Hair and grit creep up the shaft of a floor-sweeping brush and into its bearing. We want a cheap barrier there.

The vertical plastic shaft is about 6.8 mm thick at this place and turns at 150 rpm. Above the barrier is the fixed end of the bearing tube, 10.1 mm outside, standing in a 10.4 mm hole of the chassis. Tube end and chassis are flush. Below it is the rotating brush hub, with a flat face 9 mm across. The distance between fixed and rotating faces is 1 mm. The chassis recess round it is 26.8 mm across.

The barrier may rub, but must not load a small motor noticeably. It goes on by hand from below, before the brush. Two per robot, 400,000 a year.

A moulded lip seal would drag on the motor and cost more than the job deserves. A flat felt ring catches hair and grit and rubs gently: at the hub's edge the speed is only about 0.07 m/s.

It is 1 mm thick, which fills the gap without being squeezed hard. The 6.9 mm hole slides over the shaft with about 0.1 mm to spare, so it goes on by hand and stays centred.

The outside is 14 mm. That covers the end of the bearing tube and the narrow ring-shaped gap round it, and laps 1.8 mm onto the chassis, so both ways in are covered by one piece. The recess leaves ample room. With no features beyond two circles, it is die cut from sheet.

The model, in CadQuery:

```python
"""Felt washer."""

import cadquery as cq

BRUSH_SHAFT_D = 7

result = (
    cq.Workplane("XY")
    .circle(14 / 2)
    .circle((BRUSH_SHAFT_D - 0.1) / 2)
    .extrude(1)
)
```
